- What it does: carries a robot's shoulder roll drive on the output of its shoulder pitch drive.
- Datum: where the two axes cross. x points outwards, y back and z up, as on the left shoulder.
- Pitch output: face at x = -54, 38 mm flange, nine evenly spaced M3 threads on a 14 mm radius, one of them straight behind the axis, and two 2.5 mm dowel holes at 15.5 mm, one above and one below, both 2.7 mm ahead of the axis. It lies in a 44 mm opening in the torso, whose wall is at x = -50.
- Roll drive: a 60 mm cylinder lying fore and aft, from 32.5 mm ahead to 25 mm behind. A 2.5 mm dowel hole in its inner side, 16.5 mm ahead, fixes its angle.
- Clamp cap, outer half: 44 mm wide, meets this part at x = 0, with M4 screws at 12 mm fore and aft, 36.5 mm up and down.
- A 4 mm cable leaves the middle of the pitch output and must reach the back of the roll drive. A rubber bush for an 8 mm hole, 12 mm long, holds it where it leaves this part.
- Peak torque 30 Nm about either axis.
- Left and right shoulders together: 100 a year.

The roll drive has no flange at its side, so I hold it round its body. This bracket is the inner half of a clamp, with a 60 mm half bore; it stops 0.3 mm short of the joint plane so that the screws can squeeze. A dowel in the bore stops the drive from turning.

It is a 6061-T6 block, 44 mm wide and 88 mm high. A 42 mm hub reaches through the torso's opening, and a 1.5 mm recess centres it on the output. Eight M3 screws hold it, put in through the bore before the drive: 30 Nm / (8 x 14 mm) = 268 N each. The ninth place is left for the cable, which enters on the axis and turns out through an 8 mm hole at the back.

Pockets from both faces leave a 2.5 mm web in the corners. But for its one dowel in the output, the block is alike above and below. Turned over, it fits the other shoulder, where that dowel enters the output's other hole.

CAD program (CadQuery, mm):

```python
"""Shoulder bracket."""

import math
import cadquery as cq

SHOULDER_X = 167
SHOULDER_PITCH_FACE = 113
SHOULDER_ROLL_FACE = 35
PLAY = 0.04
CLAMP_GAP = 0.6
LEAD_IN = 0.4
PIN_PRESS = 0.02
CLEARANCE = {3: 3.4}
COUNTERBORE = {3: 6}
DOWEL_D = 2.5
DOWEL_L = 6

BODY_D = 60
FLANGE_D = 38
BOLT, BOLT_R, BOLT_ANGLES = 3, 14, range(20, 360, 40)
DOWEL_AT = (15.5, 80)  # in the output flange: radius and angle
PILOT = 1.5
CASE_DOWEL_AT = 18.5
CABLE_BUSH_D = 8  # the hole for the rubber bush that holds the harness
SKIN = 2.5
SHOULDER_HALF, SHOULDER_RING_R, SHOULDER_HUB_X, SHOULDER_CABLE_X = 22, 44, -47, -39
SHOULDER_WINDOW = [(-42, 39), (-10, 39), (-27, 21), (-42, 19)]
SHOULDER_CAP_SCREWS = [(y, z) for y in (-12, 12) for z in (-36.5, 36.5)]
SHOULDER_OUT = SHOULDER_PITCH_FACE - SHOULDER_X


def hub_point(r, angle):
    """A point (y, z) on the output flange."""
    return -r * math.cos(math.radians(angle)), -r * math.sin(math.radians(angle))


# Half ring around the roll unit
bracket = (
    cq.Workplane("XY", origin=(SHOULDER_HUB_X, 0, 0))
    .box(-CLAMP_GAP / 2 - SHOULDER_HUB_X, 2 * SHOULDER_HALF, 2 * SHOULDER_RING_R, centered=(False, True, True))
    .edges("|Y and <X").fillet(5)
    .cut(cq.Workplane("XZ").circle(BODY_D / 2).extrude(SHOULDER_HALF + 1, both=True))
)

# Windows from both sides, with a skin left between them
window = (
    cq.Workplane("XZ", origin=(0, -SKIN / 2, 0))
    .polyline(SHOULDER_WINDOW).close()
    .extrude(SHOULDER_HALF)
    .edges("|Y and (<X or >Z)").fillet(3.2)
    .edges(cq.selectors.NearestToPointSelector((-27, -(SKIN + SHOULDER_HALF) / 2, 21))).fillet(6)
)
windows = window.mirror("XY", union=True).mirror("XZ", union=True)
bracket = bracket.cut(windows)

# Hub, with the seat for the output flange and its lead-in
rim = SHOULDER_OUT - PILOT
seat_r = (FLANGE_D + PLAY) / 2
hub = cq.Workplane("YZ", origin=(SHOULDER_HUB_X, 0, 0)).circle(SHOULDER_HALF - 1).extrude(rim - SHOULDER_HUB_X)
seat = (
    cq.Workplane("XY")
    .polyline([(rim, 0), (rim, seat_r + LEAD_IN), (rim + LEAD_IN, seat_r), (SHOULDER_OUT, seat_r), (SHOULDER_OUT, 0)])
    .close()
    .revolve(360, (0, 0, 0), (1, 0, 0))
)
bracket = bracket.union(hub).cut(seat)

# Screws into the output flange
grip, sunk = 6, 49
bracket = (
    bracket.copyWorkplane(cq.Workplane("YZ", origin=(SHOULDER_OUT + grip + sunk, 0, 0)))
    .pushPoints([hub_point(BOLT_R, a) for a in BOLT_ANGLES if a != 180])  # the cable leaves where the ninth would be
    .cboreHole(CLEARANCE[BOLT], COUNTERBORE[BOLT], sunk, sunk + grip + 1)
)

# Dowels in the output flange and in the case of the roll unit
dowel_y, dowel_z = hub_point(*DOWEL_AT)
bracket = (
    bracket.copyWorkplane(cq.Workplane("ZY", origin=(SHOULDER_OUT, dowel_y, dowel_z)))
    .hole(DOWEL_D - PIN_PRESS, DOWEL_L / 2)
    .copyWorkplane(cq.Workplane("YZ", origin=(0, CASE_DOWEL_AT - SHOULDER_ROLL_FACE, 0)))
    .hole(DOWEL_D - PIN_PRESS, BODY_D / 2 + DOWEL_L / 2)
)

# Cable way
bracket = (
    bracket.copyWorkplane(cq.Workplane("ZY", origin=(SHOULDER_OUT, 0, 0)))
    .hole(12, 25.3)
    .copyWorkplane(cq.Workplane("ZX", origin=(SHOULDER_CABLE_X, SHOULDER_HALF, 0)))
    .hole(CABLE_BUSH_D, SHOULDER_HALF - 3)
)

# Tapped holes for the cap's screws
result = (
    bracket.copyWorkplane(cq.Workplane("YZ", origin=(-CLAMP_GAP / 2, 0, 0)))
    .pushPoints(SHOULDER_CAP_SCREWS)
    .hole(4, 8)
)
```
